Two of these clamp a valve between its pipe connectors, and are tightened and undone by bare hands. x is from the valve's centre.

- Body: outside trapezoid thread, 86 mm over its crests and 82 mm at its roots, 4 mm pitch, from x = 20 to 40. The valve's face is at x = 43.
- Connector: flange 80.6 mm across, with its back at x = 48.5. Behind it the socket is 64 mm across, with ribs to 65.8 mm and a 1.2 mm root radius, and ends at x = 77.
- Handle: its hub, 41 mm across and centred on x = 0, reaches down to 44 mm from the pipe's axis. The nut must stay clear of it.
- Undone, the nut must slide back clear of the valve's face without passing x = 77, where an elbow may sit.
- Thrust: 3.7 kN at 10 bar, 5.6 kN on test.
- Neighbouring valves stand at 160 mm centres, and a hand must fit between.
- 200,000 a year, from moulds without unscrewing cores.

Sliding back between x = 43 and 77 allows a length of 34 mm; the nut is 31. Tight, it starts at x = 23.5, 3 mm clear of the handle's hub. At 100 mm across it leaves 60 mm to the next valve's nut.

It is moulded in PVC-U on a plain core in a straight pull. With no unscrewing core to be had, the thread's groove is cut on a lathe afterwards. Twelve ribs, 9.6 mm wide and 1.8 mm high, run along the pull and give the hand its grip.

The thrust goes through a 6 mm lip behind the flange. A 2 mm fillet joins lip and wall, and the thread ends short of it, so the lip hangs on the full wall of about 6.5 mm. The lip's hole is 66.6 mm, which passes the connector's ribs, and its edge is chamfered 1.2 mm to clear the radius at the flange's root. The last thread's root is the place to watch in pressure cycling.

CAD program (CadQuery, mm):

```python
"""Union nut; x from its inboard face, which stands 23.5 mm (NUT_X) from the valve's centre when tight."""

from math import radians, tan
import cadquery as cq

DRAFT = 1
CORE_DRAFT = 0.6
PLAY = 0.3  # between the threads: on the radius at crest and root, and on the groove's width
FLANK = 15
UNION_THREAD = (41, 2, 4)
UNION_START = 20
BODY_END = 43  # the valve's face, from the valve's centre
CHAMFER = 0.5  # on the mouth of the thread
NUT_X, NUT_LONG, NUT_R, NUT_ROOT_R = 23.5, 31, 50, 48.2
NUT_BAND, NUT_SHOULDER, NUT_HOLE_R, NUT_EDGE = 5.3, 5.5, 33.3, 0.5
NUT_RIBS = 12
NUT_RIB = 9.6
NUT_RIB_END = 21.5
NUT_POCKET, NUT_POCKET_R, NUT_POCKET_DEEP = (2.6, 7.4), 46.2, 1.5
LIP_FILLET, NUT_TURNS = 2, 5.5  # the thread ends short of the lip, which hangs on the full wall
FLANGE = 5.5
FLANGE_ROOT = 1.2  # radius from socket and ribs into the flange; the nut's lip is chamfered to clear it
LIP_X = BODY_END + FLANGE - NUT_X


def slope(run, angle=DRAFT):
    return run * tan(radians(angle))


def thread(size, start, turns, play=0):
    """A right-hand ridge round X that starts toward +Y; with play, the groove that it runs in."""
    root, deep, pitch = size
    flank = [(pitch / 4 + play / 2 - slope(high - deep / 2, FLANK), root + high) for high in (-0.1, deep + play)]
    helix = cq.Wire.makeHelix(pitch, pitch / 2, root, cq.Vector(0, 0, 0), cq.Vector(1, 0, 0))
    half_turn = (
        cq.Workplane("XZ")
        .polyline(flank + [(-x, r) for x, r in flank[::-1]])
        .close()
        .sweep(cq.Workplane(obj=helix), isFrenet=True)
        .val()
    )
    return cq.Workplane().newObject(
        [
            half_turn.moved(
                cq.Location(cq.Vector(start + half * pitch / 2, 0, 0), cq.Vector(1, 0, 0), 180 * half - 90)
            )
            for half in range(round(2 * turns))
        ]
    )


threaded = True

crest_r = UNION_THREAD[0] + PLAY
mouth_r = crest_r + slope(LIP_X, CORE_DRAFT)

ribs = (
    cq.Workplane("YZ")
    .polarArray(NUT_R, 0, 360, NUT_RIBS)
    .rect(NUT_RIB, NUT_RIB + 2 * slope(NUT_BAND))
    .extrude(NUT_RIB_END, taper=DRAFT)
)
band = cq.Workplane("YZ").circle(NUT_R + 1).extrude(NUT_BAND, both=True)
grip = (
    cq.Workplane("YZ")
    .circle(NUT_R)
    .extrude(NUT_RIB_END, taper=DRAFT)
    .intersect(band.union(ribs))
    .faces("%CONE")
    .edges()
    .fillet(NUT_EDGE)
)

inside = (
    cq.Sketch()
    .polygon(
        [
            (0, 0),
            (0, mouth_r + CHAMFER),
            (CHAMFER, mouth_r),
            (LIP_X, crest_r),
            (LIP_X, NUT_HOLE_R + FLANGE_ROOT),
            (LIP_X + FLANGE_ROOT, NUT_HOLE_R),
            (NUT_LONG, NUT_HOLE_R + slope(NUT_LONG - LIP_X)),
            (NUT_LONG, 0),
            (0, 0),
        ]
    )
    .vertices(cq.selectors.NearestToPointSelector((LIP_X, crest_r, 0)))
    .fillet(LIP_FILLET)
)
cavity = cq.Workplane("XY").placeSketch(inside).revolve(360, (0, 0, 0), (1, 0, 0))

pockets = (
    cq.Workplane("YZ")
    .polarArray(NUT_POCKET_R, 0, 360, NUT_RIBS)
    .rect(*NUT_POCKET)
    .extrude(NUT_POCKET_DEEP, taper=3)
)

nut = (
    cq.Workplane("YZ")
    .circle(NUT_ROOT_R)
    .extrude(NUT_LONG, taper=DRAFT)
    .edges(">X")
    .fillet(NUT_SHOULDER)
    .union(grip)
    .cut(cavity)
    .faces(">X")
    .edges(cq.selectors.RadiusNthSelector(0))
    .fillet(NUT_EDGE)
    .cut(pockets)
)
if threaded:
    nut = nut.cut(thread(UNION_THREAD, UNION_START - NUT_X, NUT_TURNS, PLAY))

result = nut
```
